- Carries a syringe's plunger up and down, 30 mm, driven by a lead screw.
- Datum: the screw's axis; y to the rear; z 0 is the frame's inside floor, with the slider at its lowest.
- Guide block behind: face at y 12.5, M3 threads 3 mm deep at x ±7.5, z 13 and 29; bears 18.6 N m.
- Plunger: axis at y -73. A pin holds it, with a 6 mm spigot, 11 long, that starts at a shoulder at y -48, z 8.7.
- Screw nut: flange 20 x 3 mm, body 9 x 12 mm, M3 screws at y ±7. It must find its own centre.
- Load at the plunger: 60 N, 120 N peak, up or down.
- Home switch under the roof: face at y -15.5, z 64 to 72; it must see the slider at the top.
- Room: x ±18, front wall at y -50, roof at z 72.
- 400 a year.

The plunger stands 73 mm in front of the screw, so 120 N makes 8.8 N m. The guide block bears 18.6, and the slider's task is to lead that moment into it without bending. I mill an L from aluminium: an upright on the block and a foot reaching forward.

The foot is 24 x 8 mm. At the upright's root, 58 mm from the plunger, the stress is 120 x 58 / (24 x 8² / 6) = 27 MPa, far below yield. At its front a boss 9 mm wide and 13 high surrounds the pin's spigot, and an M3 set screw from below holds it.

The upright is 38 mm high and 27.5 deep. That depth surrounds the nut, puts its front face 0.5 mm from the home switch, and lets M3 x 30 screws reach 2.5 mm into the block's threads. At the top of the stroke it stays 2.3 mm below the roof.

The nut's seat is 0.4 mm wider than its flange and body. The nut is tightened where the screw puts it, so small errors don't bind the drive.

The model, in CadQuery:

```python
"""Pump slider. An L on the guide block, which bears the plunger's moment about the lead screw: 8.8 N m at peak against its 18.6.

The brief's datum lies at y 54, z 127.3 here: the screw's axis, and the frame's inside floor.
"""

import cadquery as cq

PITCH = {3: 0.5}
CORE = {3: 2.5}
CLEARANCE = {3: 3.4}
PLAY = 0.2
GUIDE_9 = dict(block=(40, 20, 10), holes=(16, 15))  # MGN9H
STROKE = 30
PIN_Z = 136
PIN_SPIGOT = 6
PIN_SPIGOT_L = 11
FRAME_Z = 123.3
FRAME_H = 80
FRAME_L = 80
FRAME_WALL = 4
SCREW_Y = 54
SLIDER_Z, SLIDER_H, SLIDER_W, SLIDER_FRONT, SLIDER_BASE, SLIDER_BOSS, UPRIGHT_T = 129, 38, 24, 6, 8, (9, 14, 13), 27.5
NUT_Z = 161
NUT_D = 9
NUT_FLANGE = 20
FRAME_MIDDLE = FRAME_Z + FRAME_H / 2
SLIDER_TOP = SLIDER_Z + SLIDER_H
RAIL_SEAT_CUT = 0.5
RAIL_SEAT_Y = FRAME_L - FRAME_WALL + RAIL_SEAT_CUT
SLIDER_BACK = RAIL_SEAT_Y - GUIDE_9["block"][2]
BLOCK_Z = FRAME_MIDDLE - STROKE / 2


def level(z):
    return cq.Workplane("XY", origin=(0, 0, z))


def upright(y, z):
    return cq.Workplane("XZ", origin=(0, y, z))


def span(u0, u1, v0, v1, r):
    """A rectangle by its edges."""
    return (
        cq.Sketch()
        .push([((u0 + u1) / 2, (v0 + v1) / 2)])
        .rect(u1 - u0, v1 - v0)
        .reset()
        .vertices()
        .fillet(r)
    )


width, length, height = SLIDER_BOSS
base = level(SLIDER_Z).placeSketch(span(-SLIDER_W / 2, SLIDER_W / 2, SLIDER_FRONT, SLIDER_BACK, 0.3)).extrude(SLIDER_BASE)
back = level(SLIDER_Z).placeSketch(span(-SLIDER_W / 2, SLIDER_W / 2, SLIDER_BACK - UPRIGHT_T, SLIDER_BACK, 0.3)).extrude(SLIDER_H)
boss = level(SLIDER_Z).placeSketch(span(-width / 2, width / 2, SLIDER_FRONT, SLIDER_FRONT + length, 0.3)).extrude(height)
slider = base.union(back).union(boss)

# the nut floats, and is tightened where its screw puts it
slider = (
    slider
    .cut(level(SLIDER_TOP).center(0, SCREW_Y).circle(NUT_FLANGE / 2 + PLAY).extrude(NUT_Z - SLIDER_TOP))
    .cut(level(SLIDER_TOP).center(0, SCREW_Y).circle(NUT_D / 2 + PLAY).extrude(-SLIDER_H))
)

nut_seats = [(0, SCREW_Y - 7), (0, SCREW_Y + 7)]
slider = (
    slider
    .cut(level(NUT_Z).pushPoints(nut_seats).circle(3 / 2).extrude(-7))
    .cut(level(NUT_Z).pushPoints(nut_seats).circle(CORE[3] / 2).extrude(-(7 + 3 * PITCH[3])))
)

along, across = GUIDE_9["holes"]
slider = slider.cut(
    upright(SLIDER_BACK - UPRIGHT_T, BLOCK_Z)
    .rarray(across, along, 2, 2)
    .circle(CLEARANCE[3] / 2)
    .extrude(-UPRIGHT_T)
)

slider = (
    slider
    .cut(upright(SLIDER_FRONT, PIN_Z).circle(PIN_SPIGOT / 2).extrude(-(PIN_SPIGOT_L + 0.5)))
    .cut(level(SLIDER_Z).center(0, SLIDER_FRONT + 6).circle(3 / 2).extrude(PIN_Z - SLIDER_Z))
)

result = slider
```
